A skin of 3 mm aluminium sheet, 244 mm in inner radius, surrounds the bow of an underwater vehicle. Next to the thrusters it drums, and the camera's lamp glints off its inside. Cover as much of each side as you can; 24 a year.

Positions are y, aft from the dome band's front, and degrees from the top. A ring fills the skin up to y 51. Openings for the thrusters start at y 151, from 15 to 61 and from 126 to 165 degrees, and run to the rear. Keep off the drain holes: 10 mm at 4 degrees and 20 mm at 173 degrees, both at y 80. A tongue lies under the skin within 6 degrees of the top, from y 118. A screw boss at 95 degrees starts at y 265.

The thrusters' tunnels reach the skin from y 150, up to 64 and from 116 degrees, and a rear wall stands at y 282. The space floods with sea water.

The job is damping and a dull black surface. A thin rubber layer alone would give the surface, but hardly any damping. EPDM sheet of 1 mm stands sea water, bends by hand to the skin's radius, and is glued in.

Bare rubber would not stop the drumming: at about 10 MPa, on 3 mm of aluminium at 70,000 MPa, it takes up only 0.03% of the bending energy. So a cover of 0.5 mm aluminium 5052 in the same outline, rolled to 243 mm outside radius and painted matt black, is glued over the whole rubber. The rubber is then sheared between two stiff sheets, which damps hundreds of times better. Rubber and cover are bonded first, and glued into the skin as one piece, 1.5 mm thick.

The sum, by the Ross-Kerwin-Ungar formula, is for a bending wave 400 mm long and a shear modulus of 3.3 MPa:

- Coupling through the rubber: g = 3.3 / 1 × (1 / (70,000 × 3) + 1 / (70,000 × 0.5)) / (2π / 400)² = 0.45.
- Stiffness that the cover can add, 2.75 mm from the skin's middle: Y = 30,000 × 2.75² / (70,000 × 3³ / 12) = 1.44. The 30,000 N/mm is skin and cover in series.
- Share of the energy in the rubber: gY / (1 + (2 + Y)g + (1 + Y)g²) = 0.65 / 3.04 = 21%, or 700 times the bare layer's.

The free area sets the outline, which is a T. A band from y 52 to 148 spans 160 degrees, from 10 to 170, and stays clear of ring, tongue, drain holes and thruster openings. Between the two openings a tab of 48 degrees, from 66 to 114, runs on to y 262 and stops 3 mm short of the screw boss. The tab covers the strip of skin right beside the thruster.

The outline is laser-cut, so it needs no die. It is symmetrical about its middle at 90 degrees, and one shape serves both sides of the bow.

The model, in CadQuery, draws the bonded rubber and cover as one solid:

```python
"""Collar liner: the rubber layer and its aluminium cover inside the bow's skin, against drumming and the lamp's stray light. Drawn with its middle at the top; turned 90 degrees about y, it fits either side."""

from math import cos, radians, sin
import cadquery as cq

COLLAR_R = 247
COLLAR_WALL = 3
COLLAR_IN = COLLAR_R - COLLAR_WALL
RUBBER_T, COVER_T = 1, 0.5  # EPDM, bonded to a cover of aluminium 5052 that makes it shear
LINING_T, LINING = RUBBER_T + COVER_T, [(80, 52, 148), (24, 148, 262)]  # half angle, front and rear of a collar liner's band and tab


def sector(inner, outer, angle, y):
    """A ring sector about the top, with x to port and its y up, which extrudes forward from y."""
    s, c = sin(radians(angle)), cos(radians(angle))
    return (
        cq.Workplane("XZ", origin=(0, y, 0))
        .moveTo(-outer * s, outer * c)
        .threePointArc((0, outer), (outer * s, outer * c))
        .lineTo(inner * s, inner * c)
        .threePointArc((0, inner), (-inner * s, inner * c))
        .close()
    )


liner = cq.Workplane("XY")
for angle, front, rear in LINING:
    liner = liner.union(sector(COLLAR_IN - LINING_T, COLLAR_IN, angle, rear).extrude(rear - front))

result = liner
```
